Design the pin on which two scissor blades turn. It is fitted once and never adjusted. Take z = 0 as the plane where the blades touch.

- Each blade is 2 mm thick with a 7 mm hole.
- In front, a disc spring (14 mm outside, 7.2 mm bore) must be held in a gap of 0.55 mm above the blade. It pushes back with 100 N on its inner edge.
- Behind lie a 1 mm nylon washer with a 7.4 mm hole and then a steel retaining washer, 16 mm across and 1.5 mm thick, with a 4.6 mm hole. The nylon must not be crushed.
- A snap-on cap covers each end. In front it needs a round rim of 16 mm, from z = 3 to 4.5. Behind, anything beyond the retaining washer must stay within 10 mm diameter and 1 mm height.
- Shear between the blades: up to 1,175 N.
- Dishwasher every day. 200,000 a year.

The pin must resist detergent and be soft enough to close over a washer, so it is type 304 stainless, cold headed and then annealed. Its 6.9 mm shank turns freely in the 7 mm holes and carries 1,175 N at 31 MPa.

The cap's rim has to stand 1 mm above the blade, but the spring needs a gap of 0.55 mm. A 10 mm seat under the 16 mm head therefore stands 0.45 mm proud and meets the spring's inner edge.

Behind, the shank ends in a shoulder at z = -3, level with the nylon's back. The retaining washer lands there on about 17.6 mm² of steel, so the closing force neither crushes the nylon nor changes the spring gap.

The tail is 4.5 mm across with a 3.2 mm bore. Its thin wall rolls outward to 6.8 mm and stands 0.65 mm above the washer, inside the cap's room. The head's top edge is chamfered to lead the cap on.

The model, in OpenSCAD:

```openscad
// Rivet.

$fn = 96;

BLADE_T = 2;
PIVOT_D = 7;  // the holes in the blades, ground after the blades are hardened
DISC_GAP = 0.55;  // the disc presses with 100 N here; 0.2 further it lies flat and is a stop
THRUST_T = 1;

// the rivet's head and the rivet washer have the same rim, for the caps
RIM_D = 16;
RIM_T = 1.5;
RIM_Z = BLADE_T + THRUST_T;

// the disc bears on the seat under the head; BREAK: lead-ins and corners
SHANK_D = PIVOT_D - 0.1;
SEAT_D = 10;
BREAK = 0.15;

TAIL_D = 4.5;
TAIL_BORE = 3.2;

// the tail as rolled over; the rivet is annealed after heading, or it would split
SET_D = 6.8;
SET_H = 0.65;
SET_R = 0.5;

// From the middle of the head down to the root of the tail, as [r, z].
function rivet_profile() =
    let (seat = BLADE_T + DISC_GAP, top = RIM_Z + RIM_T, shank = SHANK_D / 2)
    [
        [0, top],
        [RIM_D / 2 - 2 * BREAK, top],
        [RIM_D / 2, top - 2 * BREAK],
        [RIM_D / 2, RIM_Z],
        [SEAT_D / 2 + RIM_Z - seat, RIM_Z],
        [SEAT_D / 2, seat],
        [shank + BREAK, seat],
        [shank, seat - BREAK],
        [shank, 3 * BREAK - RIM_Z],
        [shank - BREAK, -RIM_Z],
        [TAIL_D / 2, -RIM_Z]
    ];

// The end of the tail's bore, in the middle of the rivet washer.
function tail_floor() = [[TAIL_BORE / 2, -RIM_Z - RIM_T / 2], [0, -RIM_Z]];

// Clockwise quarter circle around c, from angle start.
function quarter(c, r, start) =
    [for (i = [0 : $fn / 4]) let (a = start - i * 360 / $fn) c + r * [cos(a), sin(a)]];

back = -RIM_Z - RIM_T;

module rivet() {
    set_z = back - SET_H + SET_R;
    rotate_extrude()
        polygon(concat(
            rivet_profile(),
            [[TAIL_D / 2, back], [SET_D / 2, back]],
            quarter([SET_D / 2 - SET_R, set_z], SET_R, 0),
            quarter([TAIL_BORE / 2 + SET_R, set_z], SET_R, -90),
            tail_floor()
        ));
}

rivet();
```
